Design the weatherproof skin of a 27 kV insulator for a pole-mounted fuse cutout.

What it covers, measured from the rod's middle:
- a glass-epoxy rod, 22 mm across and 352 mm long;
- a steel sleeve at the middle, 32 mm across and 48 mm long, with an 18 mm round stem to the rear (earthed, bare from 70 mm behind the axis);
- a steel socket at each end, 28.5 mm across, reaching 30 mm in from the rod's end. Each has a live arm to the front, 26 mm wide and 9 mm thick at its root, bare from 50 mm in front of the axis.

Needs:
- creepage of at least 540 mm from either arm to the stem;
- no path for water to the rod;
- sun, rain and salt for decades;
- nothing further than 80 mm from the axis, because the fuse hangs in front.

Yearly need: 20,000.

Water must never reach the rod, so the skin has no joint: silicone is injected over the rod with its fittings already on. The mould parts in the plane of arms and stem, so the sheds lie across the parting and come out freely.

Fourteen sheds, 110 mm across at 22 mm pitch, put seven between the stem and each arm. They give about 580 mm of surface, and the sleeve round the stem lifts it just over 600 mm. Their tops slope by 11°; their undersides are almost flat.

The trunk is 34 mm across, 6 mm over the rod, and grows to 42 mm over the steel. Silicone 6.5 mm thick wraps the live arm roots and ends in a thin lip on the bare arm. Another sleeve, 27 mm across, follows the stem to 42 mm behind the axis.

Only 19 mm is open between rims that overhang by 38 mm, so wet behaviour needs a test.

The part in CadQuery (millimetres):

```python
"""Housing."""

import cadquery as cq

TRUNK_D, COLLAR_D = 34, 42
SHED_D, SHED_RIM, SHED_RISE, SHED_FIRST, SHED_PITCH, SHEDS_A_SIDE = 110, 3, 9, 32, 22, 7
ROD_D, ROD_END, SOCKET_D, SOCKET_DEPTH, SLEEVE_D, SLEEVE_L = 22, 176, 28.5, 30, 32, 48
ARM_Z, ARM_T, ARM_W, ARM_L, BOLT_X = 178, 10, 26, 95, 73
ARM_FACE = ARM_Z + ARM_T
ARM_ROOT_T, ARM_ROOT_L, SEAL_L, SEAL_T = 9, 36, 2, 1.5
COVER = 6.5  # silicone over live metal at 27 kV, so the sleeves on the arms are thicker
HOUSING_END = ROD_END + ARM_ROOT_T + COVER
STEM_D, STEM_L, STEM_COVER_D, STEM_COVER_L = 18, 75, 27, 42
TANG_ROOT, TANG_ANGLE, TANG_L, TANG_W, TANG_T = (-70, 0, 1), 20, 50, 32, 10
TANG_HOLE = 14  # for the M12 bolt of a NEMA type B crossarm bracket
BOLT_HOLE = 9
HEAD_RIVET_X = 20
KEYWAY_W, KEYWAY_DEPTH = 11.2, 4.2  # slot in the outer face of each arm, open at its tip
TANG = cq.Plane(cq.Location(TANG_ROOT, (0, 1, 0), -TANG_ANGLE))


def outline(corners):
    """A polygon with rounded corners."""
    points = [corner[:2] for corner in corners]
    sketch = cq.Sketch().polygon([*points, points[0]])
    for x, y, radius in (corner for corner in corners if len(corner) == 3):
        sketch = sketch.reset().vertices(cq.selectors.NearestToPointSelector((x, y, 0))).fillet(radius)
    return sketch.reset()


def make_core_rod():
    return cq.Workplane("XY").cylinder(2 * ROD_END, ROD_D / 2)


def make_end_fitting(play=0, swell=0):
    under, face, bare = ARM_Z - ROD_END, ARM_FACE - ROD_END, ARM_ROOT_L + SEAL_L
    arm = (
        cq.Workplane("XZ")
        .polyline([(0, 0), (ARM_ROOT_L, 0), (bare, under), (ARM_L, under), (ARM_L, face), (bare, face), (ARM_ROOT_L, ARM_ROOT_T), (0, ARM_ROOT_T)])
        .close()
        .extrude(ARM_W / 2, both=True)
        .edges("|Z and >X")
        .fillet(4)
    )
    socket = (
        cq.Workplane("XY", origin=(0, 0, ARM_ROOT_T))
        .circle((SOCKET_D + swell) / 2)
        .extrude(-(ARM_ROOT_T + SOCKET_DEPTH))
    )
    bore = cq.Workplane("XY").circle((ROD_D + play) / 2).extrude(-SOCKET_DEPTH)
    return (
        arm.union(socket)
        .faces("<Z")
        .edges()
        .fillet(2.5)
        .cut(bore)
        .faces(">Z")
        .workplane(origin=(0, 0, 0))
        .moveTo(BOLT_X, 0)
        .hole(BOLT_HOLE)
        .moveTo(ARM_L, 0)
        .slot2D(2 * abs(ARM_L - BOLT_X - HEAD_RIVET_X) + KEYWAY_W, KEYWAY_W)
        .cutBlind(-KEYWAY_DEPTH)
    )


def make_centre_fitting(play=0, swell=0):
    sleeve = cq.Workplane("XY").cylinder(SLEEVE_L, (SLEEVE_D + swell) / 2).edges("%CIRCLE").fillet(3)
    stem = cq.Workplane("YZ").circle(STEM_D / 2).extrude(-STEM_L)
    tang = (
        cq.Workplane(TANG)
        .placeSketch(
            outline([(0, -TANG_W / 2, 4), (0, TANG_W / 2, 4), (-TANG_L, TANG_W / 2, 12), (-TANG_L, -TANG_W / 2, 12)])
            .push([(TANG_W / 2 - TANG_L, 0)])
            .circle(TANG_HOLE / 2, mode="s")
        )
        .extrude(TANG_T / 2, both=True)
    )
    # the edge where the stem meets the sleeve
    joint = cq.selectors.BoxSelector((-SLEEVE_D / 2 - 4, -12, -12), (-10, 12, 12), boundingbox=True)
    return (
        sleeve.union(stem)
        .edges(joint)
        .fillet(2)
        .faces("<X")
        .edges()
        .fillet(2)
        .union(tang)
        .faces(">Z")
        .workplane(origin=(0, 0, 0))
        .hole(ROD_D + play)
    )


levels = sorted(side * (SHED_FIRST + k * SHED_PITCH) for side in (-1, 1) for k in range(SHEDS_A_SIDE))
half = [COLLAR_D / 2] * 2 + [TRUNK_D / 2] * (SHEDS_A_SIDE - 2)
trunk = [*half, COLLAR_D / 2, *reversed(half)]  # thicker over the fittings
profile = [(0, -HOUSING_END), (COLLAR_D / 2 - 1, -HOUSING_END), (COLLAR_D / 2, 1 - HOUSING_END)]
for z, below, above in zip(levels, trunk, trunk[1:]):
    profile += [(below, z - SHED_RIM / 2 - 0.5, 1.5), (SHED_D / 2, z - SHED_RIM / 2, 1.4), (SHED_D / 2, z + SHED_RIM / 2, 1.4), (above, z + SHED_RISE, 5)]
profile += [(COLLAR_D / 2, HOUSING_END - 1), (COLLAR_D / 2 - 1, HOUSING_END), (0, HOUSING_END)]

housing = cq.Workplane("YZ").placeSketch(outline(profile)).revolve(360, (0, 0, 0), (0, 1, 0))
for length, height, cover in ((ARM_ROOT_L + SEAL_L, ARM_FACE - ROD_END, SEAL_T), (ARM_ROOT_L, ARM_ROOT_T, COVER)):
    section = cq.Sketch().rect(ARM_W + 2 * cover, height + 2 * cover).vertices().fillet(cover / 2)
    housing = housing.union(
        cq.Workplane("YZ").rarray(1, 2 * ROD_END + height, 1, 2).placeSketch(section).extrude(length)
    )
stem_cover = cq.Workplane("YZ").circle(STEM_COVER_D / 2).extrude(-STEM_COVER_L).faces("<X").edges().fillet(2)
housing = housing.union(stem_cover)

top_fitting = make_end_fitting().translate((0, 0, ROD_END))
bottom_fitting = top_fitting.rotate((0, 0, 0), (1, 0, 0), 180)

result = (
    housing.cut(make_core_rod())
    .cut(make_centre_fitting())
    .cut(top_fitting)
    .cut(bottom_fitting)
)
```
